A drag brake keeps a swinging arm where the operator leaves it. A pad is pressed radially through the wall of the steel bearing drum, and this part houses what presses it. All distances are from the drum's axis.

- Drum: 108 mm outside diameter. A flat seat for this part may be cut to 50 mm from the axis, and the part is to be welded in.
- Inside it slide a 20.2 mm pad and a 20 mm stack of disc springs with washers, which ends 76.3 mm out.
- A gland closes the outer end: M24 x 1.5, thread 12 mm long, hexagon head 36 mm across flats. Its tip must not touch the stack.
- The springs push outward on the gland with 900 N, through an M8 adjusting screw in its middle.
- 120 a year, welded and coated with the drum.

Since it is welded to the drum, this is a plain turned ring of S355 rather than free-cutting steel, which welds badly.

The bore is 20.5 mm, so pad and springs slide with a little play. The outside is 36 mm, the same as the gland's hexagon, which gives the head a broad seat and leaves 6 mm of wall outside the thread.

Length follows from the stack. The gland's 12 mm thread must end beyond 76.3 mm, so the outer face has to stand at least 88.3 mm from the axis. With 40 mm of length on the seat at 50 mm, it stands at 90 mm and leaves 1.7 mm clear.

The M24 x 1.5 thread is 13 mm deep, so the gland seats on its head before it runs out of thread. The 22.5 mm hole for it goes only 2 mm deeper, and a 45 degree bevel then narrows it to the bore at 74 mm from the axis, beyond the last spring's end at 73.3 mm. A 14 mm thread, drilled the usual 4.5 mm deeper, would reach in to 71.5 mm: the last spring and the 3 mm washer on it would lie in the wide hole, with 1.25 mm of play all round instead of 0.25 mm, and could drop and catch on the step. Now the bore holds the spring and the first 0.7 mm of the washer, and the bevel leads them in as the adjusting screw is tightened. With 2 mm to run out in, the thread is cut on the lathe with a single-point tool. The thread and the bore are masked when the weldment is coated.

CAD program (CadQuery, mm):

```python
"""Brake boss. z = 0 is its inner face, on the seat 50 mm from the drum's axis; z runs outward."""

import cadquery as cq

FINE = 1.5
LEAD_IN = 0.5  # chamfer of bores and shaft ends
BRAKE_BOSS_D = 36
BRAKE_BOSS_L = 40
BRAKE_PAD_D = 20.5
BRAKE_GLAND_THREAD = 24
BRAKE_GLAND_L = 12

BRAKE_THREAD_L = BRAKE_GLAND_L + 1
BRAKE_DRILL_D, BRAKE_DRILL_L = BRAKE_GLAND_THREAD - FINE, BRAKE_THREAD_L + 2  # the thread runs out in the last 2
BRAKE_STEP_Z = BRAKE_BOSS_L - BRAKE_DRILL_L
BRAKE_BEVEL = (BRAKE_DRILL_D - BRAKE_PAD_D) / 2  # at 45 degrees; it ends 74 mm from the drum's axis, beyond the last spring

bevel = cq.Workplane(
    obj=cq.Solid.makeCone(
        BRAKE_PAD_D / 2,
        BRAKE_DRILL_D / 2,
        BRAKE_BEVEL,
        pnt=cq.Vector(0, 0, BRAKE_STEP_Z - BRAKE_BEVEL),
    )
)

boss = (
    cq.Workplane("XY")
    .circle(BRAKE_BOSS_D / 2)
    .circle(BRAKE_PAD_D / 2)
    .extrude(BRAKE_BOSS_L)
    .edges("%CIRCLE")
    .chamfer(LEAD_IN)
    .faces(">Z")
    .workplane(origin=(0, 0, BRAKE_BOSS_L))
    .cboreHole(BRAKE_DRILL_D, BRAKE_GLAND_THREAD, BRAKE_THREAD_L, BRAKE_DRILL_L)
    .cut(bevel)  # leads springs and washer into the bore
)

result = boss
```
